Behind the prisms of an acrylic pedal reflector there must be dry air. This part closes that space for good, and also stops the finished reflector shifting sideways in its tray.

Heights from the tray's floor, in mm:
- Tray well: 56.6 × 15.8, corner radius 2.8. The part lies on its floor.
- Lens: 56.2 × 15.4, corner radius 2.6. Its flat rim begins at 1.0, 1.1 wide along the sides and wider at the ends. The prisms' tips come down to 1.2.
- Lens keys: one in the middle of each end, 5.4 wide, from 25.7 to 27.7 out from the lens's centre, reaching down to the floor.
- Tray lugs: one in the middle of each end, 5 wide, from 2.6 up, reaching in to 27.1 from the tray's centre. The part passes them on its way down.

The joint must be watertight all round, through rain, frost and summer sun. With two reflectors on each pedal, we need 600,000 a year.

A watertight joint made 600,000 times a year suggests ultrasonic welding, which works best between like plastics. So the plate is acrylic too, injection moulded in white.

It is 1 mm thick, which fills the space under the lens's rim and stays 0.2 mm below the prisms. The outline follows the lens at 56.2 × 15.4 mm. A notch at each end, 5.8 mm wide, takes the lens's key with 0.2 mm of play a side, so the two line up before welding.

A closed ridge stands on the plate along the middle of the lens's side rims. It is 0.5 mm wide, 0.35 mm high and narrows at 60° to a 0.1 mm tip. The tip melts first and flows into the rim.

Four round nibs on the long edges, 30 mm apart, measure 15.95 mm across. They press 0.075 mm into each wall of the 15.8 mm well and take up the side play.

The model, in CadQuery:

```python
"""Lens back. Four nibs press on the tray's long walls. The ridge is drawn as moulded; it meets the lens's rim, in the middle along the sides and near the inner edge at the ends, and melts into it."""

import cadquery as cq

RIM_R = 0.5
TRAY_L = 59
TRAY_W = 18.2
TRAY_R = 4
TRAY_T = 1.2
LUG_W = 5
LENS_RIM, LENS_MARGIN, KEY_REACH = 1.1, 3.7, 2.4
BACK_T = 1
NIB_R, NIB_PITCH = 0.8, 30                      # on the back plate's long edges
RIDGE_W, RIDGE_H, RIDGE_ANGLE = 0.5, 0.35, 60   # energy director for the ultrasonic weld
PLAY = 0.2
PRELOAD = 0.15                                  # the nibs measure this much more across than the well, half of it at each wall
WELL_L, WELL_W, WELL_R = TRAY_L - 2 * TRAY_T, TRAY_W - 2 * TRAY_T, TRAY_R - TRAY_T
LENS_L, LENS_W = WELL_L - 2 * PLAY, WELL_W - 2 * PLAY
CHANNEL_W = LUG_W + 4 * PLAY


def ridge_side(side):
    grow = LENS_RIM + side * RIDGE_W
    outline = (
        cq.Sketch()
        .rect(LENS_L - 2 * LENS_MARGIN + grow, LENS_W - 2 * LENS_RIM + grow)
        .vertices()
        .fillet(RIM_R + grow / 2)
    )
    return (
        cq.Workplane("XY", origin=(0, 0, BACK_T))
        .placeSketch(outline)
        .extrude(RIDGE_H, taper=side * RIDGE_ANGLE / 2)
    )


channels = (
    cq.Workplane("XY")
    .rarray(LENS_L, 1, 2, 1)
    .rect(2 * (KEY_REACH + PLAY), CHANNEL_W)
    .extrude(BACK_T)
)
nibs = (
    cq.Workplane("XY")
    .rarray(NIB_PITCH, WELL_W + PRELOAD - 2 * NIB_R, 2, 2)
    .circle(NIB_R)
    .extrude(BACK_T)
)
ridge = ridge_side(1).cut(ridge_side(-1))

back = (
    cq.Workplane("XY")
    .box(LENS_L, LENS_W, BACK_T, centered=(True, True, False))
    .edges("|Z")
    .fillet(WELL_R - PLAY)
    .cut(channels)
    .union(nibs)
    .union(ridge)
)

result = back
```
